- Carrying handle of a round floor robot. It folds into a groove in the deck and swings up 90° for carrying.
- Datum: robot's centre at floor level; x across, y forward, z up. Deck at z 65, groove floor at z 59.2.
- Groove centre-line: legs at x ±67.2 from y 51, 38 mm bends, front arc of radius 97.5 about the centre. It is 11.2 wide, plus 0.4 outside the legs.
- Hinge axis: y 53.2, z 61.7. Sockets of 3.6 bore span x 58.6 to 61.6 each side. They open upward 2.2 wide from 59.4 to 60.8 and 3.6 wide further out; inside 59.4 they are roofed.
- Raised stop: a wall at y 55.76. Pockets under the legs reach down to z 53.2.
- The groove's front wall, y 103.1, has a window 4.8 wide with its upper edge at z 63, for holding the handle folded.
- Load: 20 N upward at mid-bow. Indoor use; 200,000 a year.

The handle must go in from above, yet not pull out when it carries. ABS is stiff enough and still lets the bow spring. Each pivot is 3.4 mm round with two flats 2 mm apart. Folded, the flats pass the 2.2 mm opening, and a ramped tip snaps 0.6 mm under the roof. Raised, the 3.4 mm width lies across the opening and carries the load.

The bow is 10.4 mm wide, which leaves 0.4 mm to the groove, and its top lies 0.1 mm under the deck. It is cored from below to side walls of 1.8 mm, so it moulds without sinks. At 20 N the bending is at most 10 N × 60 mm over about 80 mm³, or 8 MPa.

The underside lies 2.5 mm below the hinge, so it meets the stop wall at 90°. A round bead at the crest reaches 0.35 mm into the window and keeps the handle down.

The mould parts at hinge height, with 1° of draft both ways, so the pivots need no slides.

The model, in build123d:

```python
"""Handle."""

import math
from build123d import *

CUT = Mode.SUBTRACT
KEEP = Mode.INTERSECT
DRAFT = 0.6
SIDES = (-1, 1)
Z_DECK = 65
HANDLE_R, HANDLE_X, HANDLE_BEND, HANDLE_TAIL_Y, HANDLE_W, HANDLE_GAP = 97.5, 67.2, 38, 51, 10.4, 0.4
PIVOT_Y, Z_PIVOT, PIVOT_D, PIVOT_NOTCH_X, Z_HANDLE = 53.2, 61.7, 3.4, 59.4, 59.2
PIVOT_PLAY = 0.2
PIVOT_FLATS = 2
PIVOT_BARB = 0.6
PIVOT_LIP_X = 60.8
DETENT_R = 2.4
DETENT_CATCH = 0.35


def polar(r, angle, centre=(0, 0)):
    return centre[0] + r * math.cos(math.radians(angle)), centre[1] + r * math.sin(math.radians(angle))


def lean(height, angle=DRAFT):
    return abs(height) * math.tan(math.radians(angle))


def both(place):
    return [(s * place[0], *place[1:]) for s in SIDES]


def drafted(plan, z0, z1, angle=DRAFT):
    """The plan at z0, drawn to z1 and narrowing on the way."""
    way = (0, 0, math.copysign(1, z1 - z0))
    with BuildPart() as body:
        extrude(plan.moved(Pos(0, 0, z0)), amount=abs(z1 - z0), dir=way)
        if angle:
            draft(body.faces() - body.faces().filter_by(Axis.Z), Plane((0, 0, z0), z_dir=way), angle)
    return body.part


def turned(*outline):
    """An outline of (r, z) turned about z."""
    with BuildPart() as body:
        with BuildSketch(Plane.XZ):
            Polygon(*outline, align=None)
        revolve(axis=Axis.Z)
    return body.part


def post(d, z0, z1, angle=DRAFT):
    """A post or core pin, d across at z0 and narrowing toward z1."""
    return turned((0, z0), (d / 2, z0), (d / 2 - lean(z1 - z0, angle), z1), (0, z1))


def rod(d, z0, z1):
    return post(d, z0, z1, 0)


def ball(centre, r):
    with BuildPart() as body:
        with Locations(centre):
            Sphere(r)
    return body.part


def along_x(solid, at=(0, 0, 0)):
    return solid.moved(Location(at, (0, 90, 0)))


def handle_plan(width, spread=0):
    """A bow of three arcs with two short straight tails, whose outer edges each stand further out by spread."""
    with BuildSketch() as plan:
        with BuildLine():
            for off, leg in ((-width / 2, HANDLE_X), (width / 2, HANDLE_X + spread)):
                x = leg - HANDLE_BEND
                y = math.sqrt((HANDLE_R - HANDLE_BEND) ** 2 - x ** 2)
                blend = math.degrees(math.atan2(y, x))
                ThreePointArc(*[polar(HANDLE_R + off, a) for a in (blend, 90, 180 - blend)])
                for s in SIDES:
                    Line((s * (leg + off), HANDLE_TAIL_Y), (s * (leg + off), y))
                    ThreePointArc(*[(s * u, v) for u, v in (polar(HANDLE_BEND + off, a, (x, y)) for a in (0, blend / 2, blend))])
            for x, y in both((HANDLE_X + spread / 2, HANDLE_TAIL_Y)):
                ThreePointArc(*[polar((width + spread) / 2, a, (x, y)) for a in (0, -90, 180)])
        make_face()
    return plan.sketch


def handle_pivot(s):
    """Folded, its flats pass the keyhole's lips, and its ramped tip snaps under the deck as the bow spreads by 0.6 a side, at 6 N.
    Raised, it lies across the keyhole, whose lips carry the robot"""
    r, root, tip = PIVOT_D / 2, HANDLE_X - HANDLE_W / 2 + 1, PIVOT_NOTCH_X - PIVOT_BARB
    with BuildPart() as flats:
        with BuildSketch(Plane.XZ):
            Polygon(*[(s * x, z) for x, z in ((root, PIVOT_D), (tip, PIVOT_D), (tip, 0), (tip + 1.2, -r - 0.4), (root, -r - 0.4))], align=None)
        extrude(amount=PIVOT_FLATS / 2, both=True)
        add(along_x(rod(PIVOT_D, s * tip, s * root)), mode=KEEP)
        add(along_x(rod(PIVOT_D, s * (PIVOT_LIP_X + PIVOT_PLAY), s * root)))
    return flats.part


top, crest = Z_DECK - 0.1, HANDLE_R + HANDLE_W / 2
with BuildPart() as handle:
    add(drafted(handle_plan(HANDLE_W), Z_PIVOT, top, 1))
    fillet(handle.edges().group_by(Axis.Z)[-1], 1.2)
    add(drafted(handle_plan(HANDLE_W), Z_PIVOT, Z_HANDLE, 1))
    add(ball((0, crest + HANDLE_GAP + DETENT_CATCH - DETENT_R, Z_PIVOT), DETENT_R))  # this bead keeps it folded, up to about 4 N
    add(drafted(handle_plan(HANDLE_W - 2 * 1.8), Z_HANDLE, top - 1.9, 1), mode=CUT)  # cored from below
    with Locations((0, PIVOT_Y, Z_PIVOT)):
        add([handle_pivot(s) for s in SIDES])

result = handle.part
```
